Under the nose of a spraying drone sit two radars: one looks down at the crop, the other ahead for obstacles. The part holds the forward one, and shares the fixing of the other.

Datum: the middle of the downward radar's screw pattern, on the flat underside of the nose tray; y rearward, z up, in mm.

- The downward radar (56 x 50) is held by four M4 screws at x = ±22, y = ±18, which come through the tray. Its lead leaves upward at the centre.
- The forward radar (62 x 64, 85 g) has the middle of its back at y = -52, z = -32, and looks 25° above level.
- It has two M3 threads at x = ±20, 10 below its middle along its back.
- Its lead enters the tray at x = -42, y = -25, through a 5 mm hole that must stay free.
- Hard climbs reach 3.6 g with the tank empty; there is vibration and spray.
- 400 a year.

Two flat faces at a fixed angle make this a sheet part: 2 mm 5052-H32, cut by laser, bent once and anodised. The forward radar weighs 85 g, so at 3.6 g it pulls with only 3.0 N, and stiffness against vibration matters more than strength.

The upper leg lies between tray and downward radar. It has the same four screw holes, 4.5 mm, and a 10 mm hole for the lead, so it needs no fixings of its own.

Ahead of that radar the sheet bends down by 65°, with an inside radius of 2 mm. The lower leg then stands 25° from upright and puts the forward radar's face at its angle. It reaches 22 mm below that radar's middle, past the two 3.4 mm screw holes.

The bracket is 58 mm wide. That backs most of the radar and stays 10 mm clear of the lead's hole at x = -42.

CAD program (build123d, mm):

```python
"""Radar bracket."""

import math
from build123d import *

CUT = Mode.SUBTRACT
Z = Vector(0, 0, 1)
SIDES = (1, -1)
CLEAR = {3: 3.4, 4: 4.5, 5: 5.5, 6: 6.6}


def tan(angle):
    return math.tan(math.radians(angle))


TRAY_FLOOR = 273
RADAR_AT, RADAR_TILT, TERRAIN_Y, BRACKET_T = (-422, 241), 25, -370, 2


def point(place, *at):
    """Where a point of a placed piece lies."""
    return (place * Pos(*at)).position


def way(place, *along):
    return point(place, *along) - place.position


def seen(place, other):
    """The other place in this one's coordinates."""
    return place.inverse() * other


def outline(points, plane=Plane.XY):
    """A closed sketch through (u, v) corners; a third number rounds that corner."""
    if sum(a[0] * b[1] - a[1] * b[0] for a, b in zip(points, [*points[1:], points[0]])) < 0:
        points = points[::-1]
    face = Face(Wire.make_polygon([p[:2] for p in points]))
    for u, v, *radius in points:
        face = rounded(face, [(u, v)], radius[0]) if radius else face
    return plane * face


def rounded(face, corners, radius):
    for corner in corners:
        face = face.fillet_2d(radius, [face.vertices().sort_by_distance(corner)[0]])
    return face


def posts(points, along, d, length, mode=Mode.ADD):
    add([Solid.make_cylinder(d / 2, length, Plane(p, z_dir=along)) for p in points], mode=mode)


def holes(points, along, d, depth):
    posts(points, along, d, depth, CUT)


def strip(points, t, plane, radius=None):
    """The section of bent sheet along a centre line; the inside radius is one thickness."""
    radius, line = radius or t, [Vector(p) for p in points]
    normals = [Z.cross(b - a).normalized() for a, b in zip(line, line[1:])]
    edges = []
    for side in SIDES:
        edge = [tuple(line[0] + normals[0] * side * t / 2)[:2]]
        for p, a, b in zip(line[1:], normals, normals[1:]):
            corner = p + (a + b) * side * t / 2 / (1 + a.dot(b))
            edge.append((corner.X, corner.Y, radius if a.cross(b).Z * side > 0 else radius + t))
        edges += [*edge, tuple(line[-1] + normals[-1] * side * t / 2)[:2]][::side]
    return outline(edges, plane)


TERRAIN_SCREWS = [(x, TERRAIN_Y + y) for x in (22, -22) for y in (18, -18)]
RADAR = Pos(0, *RADAR_AT) * Rot(90 - RADAR_TILT, 0, 0)  # the middle of the radar's back; z is where it looks


def radar_bracket_line():
    z, foot = TRAY_FLOOR - BRACKET_T / 2, point(RADAR, 0, -22, -BRACKET_T / 2)
    return [(y - TERRAIN_Y, z - TRAY_FLOOR) for y, z in ((TERRAIN_Y + 28, z), (foot.Y + (z - foot.Z) * tan(RADAR_TILT), z), (foot.Y, foot.Z))]


with BuildPart() as bracket:
    extrude(strip(radar_bracket_line(), BRACKET_T, Plane.YZ), 29, both=True)
    holes([(x, y - TERRAIN_Y, 0) for x, y in TERRAIN_SCREWS], -Z, CLEAR[4], BRACKET_T)
    holes([(0, 0, 0)], -Z, 10, BRACKET_T)
    back = seen(Pos(0, TERRAIN_Y, TRAY_FLOOR), RADAR)
    holes([point(back, s * 20, -10, 0) for s in SIDES], way(back, 0, 0, -1), CLEAR[3], BRACKET_T)

result = bracket.part
```
